Mounting plate for the devices in a control cabinet. All positions are from the cabinet's centre, x to the right and z up, in mm.

The cabinet has four pads for M6 screws at x = ±155, z = ±215. The plate is fitted through the door opening, 352 x 472, after the devices are on it.

Fixing points needed, reached from the front:
- two device rails: M4 at x = ±130, z = +160 and -165
- inverter: M4 at x = -10, z = +57 and -87
- mains filter: M4 at x = -120, z = +57 and -87
- earth screw: M6 at x = -120, z = -125
- wire clip: M6 at x = 138, z = 5

Devices and rails weigh about 4 kg. The plate is part of the protective earth, so its surface must conduct. The cabinet is sealed but stands in a damp hall. One per machine, 30 a year.

Earthing settles the finish: the plate is zinc-plated and not painted, so the rails, the filter and the earth screw meet bare metal. S235 takes the plating well and is cheap at this size.

The outline is 340 x 460 mm with 6 mm corners. That passes the door opening with 6 mm to spare on each side and still reaches 15 mm past the four mounting holes, which are 6.6 mm.

Four kilograms would not need 4 mm of steel, but the threads do. Rails, inverter and filter are screwed on from the front, so the holes are tapped in the plate itself, and 4 mm gives an M4 screw more than five turns. M6 gets only four, which is enough for a wire clip; the earth screw can have a nut behind.

It is a flat blank, laser-cut with every hole in place and then tapped, so nothing is marked out by hand.

The part in OpenSCAD (millimetres):

```openscad
// Back plate, drawn flat: y here is the cabinet's z, and the devices sit on the face at z = 4.

$fn = 96;

PLATE_4 = 4;
CLEAR_6 = 6.6;
CHEEK_R = 6;
CABINET_HOLES = [310, 430];
MOUNT = [340, 460];
DIN_RAILS = [160, -165];
DIN_HOLES = 260;
INVERTER_AT = [-10, -15];
FILTER_AT = [-120, -15];
UNIT_HOLES = 144;
MOUNT_SCREWS = [for (a = [-1, 1], b = [-1, 1]) [a * CABINET_HOLES[0] / 2, b * CABINET_HOLES[1] / 2]];
DIN_SCREWS = [for (z = DIN_RAILS, s = [-1, 1]) [s * DIN_HOLES / 2, z]];
UNIT_SCREWS = [for (p = [INVERTER_AT, FILTER_AT], s = [-1, 1]) [p[0], p[1] + s * UNIT_HOLES / 2]];
EARTH_AT = [-120, -125];
CLIP_AT = [138, 5];

module circles(d, points) {
    for (p = points)
        translate(p) circle(d = d);
}

linear_extrude(height = PLATE_4)
    difference() {
        offset(r = CHEEK_R) offset(delta = -CHEEK_R) square(MOUNT, center = true);
        circles(CLEAR_6, MOUNT_SCREWS);
        circles(4, concat(DIN_SCREWS, UNIT_SCREWS));
        circles(6, [EARTH_AT, CLIP_AT]);
    }
```
